Two live brass bars sit in the open back of a heater's polyamide 6 terminal housing; this part shuts them in for good, holds them down and carries the terminal on a seat in the heater's base. From the middle of the housing's back, 19.2 mm wide and 21.5 mm long in the direction of the wires, two chambers of 7.4 x 19.1 mm are centred 5 mm to each side, with the 6.7 mm wide bars 1 mm deep in them, while the 2 mm thick seat starts 5.2 mm behind, ends 11.85 mm off centre along the wires both ways, and has a 2 x 8.3 mm slot in its middle. The terminal is fitted by hand between walls 19.4 mm apart, bears a 40 N pull on each of two supply wires, which run 11 mm in front of the housing's back, and an 18 N push on a release button toward the seat, and runs unattended in damp cabinets, 20,000 a year.

Wire and button forces have to reach the seat through this part, which also closes two live chambers. It is moulded in flame-retardant polyamide 6, the housing's own plastic, so the two can be welded by ultrasound.

A rim 1 mm high enters each chamber, closes it all round and bears on the edges of the bar. The rims are moulded 0.2 mm oversize a side, which melts into a shear joint. The model shows them as welded, so the mould is cut to melt = 0.2.

Two ribs, 4 mm high on the 1.2 mm plate, stand on the seat and take the push on a button. A tenon of 1.6 x 8 mm enters the slot and takes the pull: 80 N on a 5 mm lever bends its root with 80 x 5 x 6/(1.6 x 8²) = 23 MPa.

At each end an 11 mm wide claw snaps over the seat by 0.7 mm, with a barb on its middle 4 mm. Its strain is about 1.5 x 1.2 x 0.7/6.2² = 3.3%, and at the root, where 7 of its 11 mm join the plate directly, at most 3.3 x 11/7 = 5.2%, which unfilled polyamide stands for a single fitting. Windows in the plate under the barbs let the mould form them without slides. Beside the barb, the claw's inner face runs straight from root to tip for the same reason.

The pull on the wires also tips the terminal, and loads the upper claw with 80 x 17/22 = 62 N. With a barb and a window as wide as the claw, it hangs on the plate by two necks of 1.2 x 1.2 mm beside the window: 62/(2 x 1.2²) = 22 MPa in shear. The barb bears about 1 mm inside the middle of the necks and twists each with 62 x 1/2 = 31 Nmm, which adds 31/(0.21 x 1.2³) = 85 MPa, while damp polyamide yields in shear at about 25 MPa: the necks fail, and snapping the claw on twists them harder still. So barb and window are only 4 mm wide, and the claw's root joins the plate directly over 3.5 mm on both sides. The pull then bends the plate beside the window with 62 x 0.75 x 6/(7 x 1.2²) = 28 MPa, and at the welded ends of the two rims, 1.95 mm from the pull and 14.8 mm wide together, with 62 x 1.95 x 6/(14.8 x 1.2²) = 34 MPa, while damp polyamide yields in tension at about 40 MPa.

The model, in build123d:

```python
"""Terminal lid. melt: what its rims are moulded larger than the chambers, a side, for the shear joint of the weld."""

from build123d import *

DRAFT, PLAY, LOOSE, CORNER_R = 0.6, 0.2, 0.3, 0.5
WALL = 2
TERM_W = 19.2
TERM_NOSE_W = 15.6
POLE_X = 5
BACK_L = 21.5
TERM_END = 1.2
POLE_W = 7.4
POLE_L = BACK_L - 2 * TERM_END
LID_T, RIM_T, RIM_H, STANDOFF, CLAW_W, BARB, BARB_W, TENON_T, TENON_L = 1.2, 0.9, 1, 4, 11, 0.8, 4, 1.6, 8
SEAT_L, CLAW_L = BACK_L + 2 * LID_T, LID_T + STANDOFF + WALL + PLAY
melt = 0

catch, y = CLAW_L, SEAT_L / 2
with BuildPart() as lid:
    with BuildSketch():
        RectangleRounded(TERM_W, SEAT_L + 2 * LID_T, CORNER_R)
        with GridLocations(0, SEAT_L - LID_T, 1, 2):  # windows under the barbs, outside the housing
            Rectangle(BARB_W, LID_T, mode=Mode.SUBTRACT)
    extrude(amount=LID_T)
    barb = [(y - BARB, catch + BARB / 2), (y - BARB, catch), (y - PLAY / 2, catch)]
    for width, inside in ((CLAW_W, []), (BARB_W, barb)):  # claws that snap over the seat in the base, barbed only in the middle, so that their roots join the plate
        with BuildSketch(Plane.YZ):
            Polygon((y, LID_T), (y + LID_T, LID_T), (y + LID_T - PLAY, catch + WALL), (y + PLAY, catch + WALL), *inside, align=None)
            mirror(about=Plane.YZ)
        extrude(amount=width / 2, both=True)
    with BuildSketch(Plane.XY.offset(LID_T)):  # ribs that stand on the seat
        with GridLocations(TERM_NOSE_W - WALL, 0, 2, 1):
            Rectangle(LID_T, BACK_L)
    extrude(amount=STANDOFF, taper=DRAFT)
    with BuildSketch(Plane.XY.offset(LID_T)):  # tenon that carries a pull on the wires into the seat
        Rectangle(TENON_T, TENON_L)
    extrude(amount=CLAW_L - LID_T, taper=DRAFT)
    with BuildSketch():  # rims close the chambers all round and hold the bars down
        with GridLocations(2 * POLE_X, 0, 2, 1):
            Rectangle(POLE_W + 2 * melt, POLE_L + 2 * melt)
            Rectangle(POLE_W - 2 * RIM_T, POLE_L - 2 * RIM_T, mode=Mode.SUBTRACT)
    extrude(amount=-RIM_H)
    chamfer([edge for end in lid.faces().group_by(Axis.Z)[0] for edge in end.outer_wire().edges()], LOOSE)

result = lid.part
```
